A conveyor drum motor needs the last shaft of its gearbox, which takes 17 N m at 144 rpm from a wheel (39 N m if the belt jams) and drives a ring gear at a ratio of 3.6; the ring has 54 teeth of module 1.5 with a profile shift of 0.5, and its axis lies 29.25 mm away. Measured from the shaft's inner end, a 6000 ball bearing (bore 10 mm) sits at 0 to 8 mm, the driving wheel (bore 17 mm, keyway 5 mm wide) at 27.2 to 47.2, a thrust washer and shim with 20.2 mm bores between 47.2 and 50, a needle bearing without inner ring for a 20 mm shaft at 67.5 to 83.5, and the ring gear at 86 to 104. Another wheel, 47 mm across, turns at 11 to 23 mm with its axis 30.4 mm from this one; all of it runs in oil for 20,000 hours, and 3,000 shafts are needed a year.

The ring gear lies beyond the last bearing, so the pinion is cut in one piece with the shaft and meshes 19.5 mm beyond the needle bearing's middle. The shaft is turned and hobbed from 16MnCr5, then case-hardened and ground, because the needles run directly on its 20 mm journal.

The ratio of 3.6 asks for 15 teeth. A profile shift of 0.5 puts their root at 20.25 mm, just above the journal, so the hob runs out freely. Unshifted, the root would be 18.75 mm and the hob would cut into the journal.

From there the shaft steps down to 17, 12 and 10 mm, so wheel and ball bearing go on from the inner end. The 12 mm waist clears the passing wheel by 0.9 mm; at 17 mm the two would collide. A key carries the wheel's torque, and a shoulder and circlip hold it in place.

The overhang tilts the teeth under load. They need a slight lead crown and a life test.

CAD program (FreeCAD, mm):

```python
"""Output shaft."""

import FreeCAD as App
import Part
from FreeCAD import Vector
from math import acos, cos, degrees, pi, radians, sin, sqrt, tan

LENGTH = 400
BOSS_H = 5
FACE = LENGTH / 2 + BOSS_H
WALL = 5
COLLAR_END = 60
STUB_L = 34
GEAR_BEARING = (10, 26, 8)
NEEDLE = (20, 26, 16)
OUTPUT_CLIP = (16.2, 1, 2.3, 3.8, 1.1)
OUTPUT_KEY = (5, 5, 16, 3)
WASHER_T = 1.5
SHIM_T = 1
END_PLAY = 0.3
WHEEL_FIT = 0.02
BEARING_FIT = 0.01
OUTPUT_PINION = (15, 1.5, 0, 0.5, 19)
PRESSURE_ANGLE = 20
BACKLASH = 0.08
OUTPUT_BORE = 17
OUTPUT_L = 20
WAIST_D = 12
CASE_TOP = FACE - COLLAR_END
CASE_HUB = CASE_TOP - STUB_L
CASING_FRONT = 55
CASE_FOOT = CASING_FRONT + WALL
GEAR_SHAFTS = CASE_FOOT + 1
OUTPUT_AT = CASE_HUB - SHIM_T - END_PLAY - WASHER_T - OUTPUT_L
PINION_AT = CASE_TOP + 1


def polar(r, angle):
    return Vector(r * cos(radians(angle)), r * sin(radians(angle)), 0)


def section_wire(points):
    """A line through corners of the half section, given as (diameter, z)."""
    return Part.makePolygon([Vector(d / 2, 0, z) for d, z in points])


def key_seat(key, shaft_d, z):
    x = shaft_d / 2 - key[3]
    r = key[0] / 2
    h = key[2] / 2 - r
    a, b = Vector(x, -r, z - h), Vector(x, r, z - h)
    c, d = Vector(x, r, z + h), Vector(x, -r, z + h)
    slot = Part.Wire([
        Part.Arc(a, Vector(x, 0, z - h - r), b).toShape(),
        Part.LineSegment(b, c).toShape(),
        Part.Arc(c, Vector(x, 0, z + h + r), d).toShape(),
        Part.LineSegment(d, a).toShape(),
    ])
    return Part.Face(slot).extrude(Vector(key[1], 0, 0))


def flank(gear, addendum, dedendum, thinned):
    """One flank of an involute tooth from root to tip, as (radius, degrees from the tooth's middle)."""
    count, module, _, shift, _ = gear
    r, angle = count * module / 2, radians(PRESSURE_ANGLE)
    base, root, tip = r * cos(angle), r + module * (shift - dedendum), r + module * (shift + addendum)
    half = (pi / 2 + 2 * shift * tan(angle)) / count - thinned / (2 * r) + tan(angle) - angle
    radii = [root + (tip - root) * step / 6 for step in range(7)]
    rolls = [acos(min(1, base / radius)) for radius in radii]
    return [(radius, degrees(half - tan(roll) + roll)) for radius, roll in zip(radii, rolls)]


def teeth(gear):
    count, width = gear[0], gear[4]
    side = flank(gear, 1, 1.25, BACKLASH)
    root, tip = side[0][0], side[-1][0]
    edges = []
    for middle in [360 * n / count for n in range(count)]:
        rising = [polar(r, middle - a) for r, a in side]
        falling = [polar(r, middle + a) for r, a in reversed(side)]
        next_root = polar(root, middle + 360 / count - side[0][1])
        rising_curve = Part.BSplineCurve()
        rising_curve.interpolate(rising)
        falling_curve = Part.BSplineCurve()
        falling_curve.interpolate(falling)
        edges += [
            rising_curve.toShape(),
            Part.Arc(rising[-1], polar(tip, middle), falling[0]).toShape(),
            falling_curve.toShape(),
            Part.Arc(falling[-1], polar(root, middle + 180 / count), next_root).toShape(),
        ]
    return Part.Face(Part.Wire(edges)).extrude(Vector(0, 0, width))


JOURNAL = GEAR_BEARING[0] + BEARING_FIT
OUTPUT_SEAT_D = OUTPUT_BORE + WHEEL_FIT
OUTPUT_SEAT = OUTPUT_AT - GEAR_SHAFTS
OUTPUT_TEETH = PINION_AT - GEAR_SHAFTS
WAIST_END = OUTPUT_SEAT - 2.5
RACEWAY = OUTPUT_SEAT + OUTPUT_L
FOOT_CHAMFER = 0.5
SEAT_CHAMFER = 0.3
WAIST_FILLET = 1

# the other wheel, 47 mm across, runs past the waist
lower = section_wire([
    (0, 0),
    (JOURNAL - 2 * FOOT_CHAMFER, 0),
    (JOURNAL, FOOT_CHAMFER),
    (JOURNAL, GEAR_BEARING[2]),
    (WAIST_D, GEAR_BEARING[2]),
    (WAIST_D, WAIST_END - WAIST_FILLET),
])
upper = section_wire([
    (WAIST_D + 2 * WAIST_FILLET, WAIST_END),
    (OUTPUT_SEAT_D - 2 * SEAT_CHAMFER, WAIST_END),
    (OUTPUT_SEAT_D, WAIST_END + SEAT_CHAMFER),
    # clip groove
    (OUTPUT_SEAT_D, OUTPUT_SEAT - OUTPUT_CLIP[4]),
    (OUTPUT_CLIP[0], OUTPUT_SEAT - OUTPUT_CLIP[4]),
    (OUTPUT_CLIP[0], OUTPUT_SEAT),
    (OUTPUT_SEAT_D, OUTPUT_SEAT),
    (OUTPUT_SEAT_D, RACEWAY),
    (NEEDLE[0] - 2 * SEAT_CHAMFER, RACEWAY),
    (NEEDLE[0], RACEWAY + SEAT_CHAMFER),
    (NEEDLE[0], OUTPUT_TEETH),
    (0, OUTPUT_TEETH),
    (0, 0),
])
waist_fillet = Part.Arc(
    Vector(WAIST_D / 2, 0, WAIST_END - WAIST_FILLET),
    Vector(WAIST_D / 2 + WAIST_FILLET * (1 - sqrt(0.5)), 0, WAIST_END - WAIST_FILLET * (1 - sqrt(0.5))),
    Vector(WAIST_D / 2 + WAIST_FILLET, 0, WAIST_END),
).toShape()
outline = Part.Wire(lower.Edges + [waist_fillet] + upper.Edges)

shaft = Part.Face(outline).revolve(Vector(0, 0, 0), Vector(0, 0, 1), 360)
shaft = shaft.fuse(teeth(OUTPUT_PINION).translated(Vector(0, 0, OUTPUT_TEETH))).removeSplitter()
shaft = shaft.cut(key_seat(OUTPUT_KEY, OUTPUT_BORE, OUTPUT_SEAT + OUTPUT_L / 2))

result = shaft
Part.show(result)
```
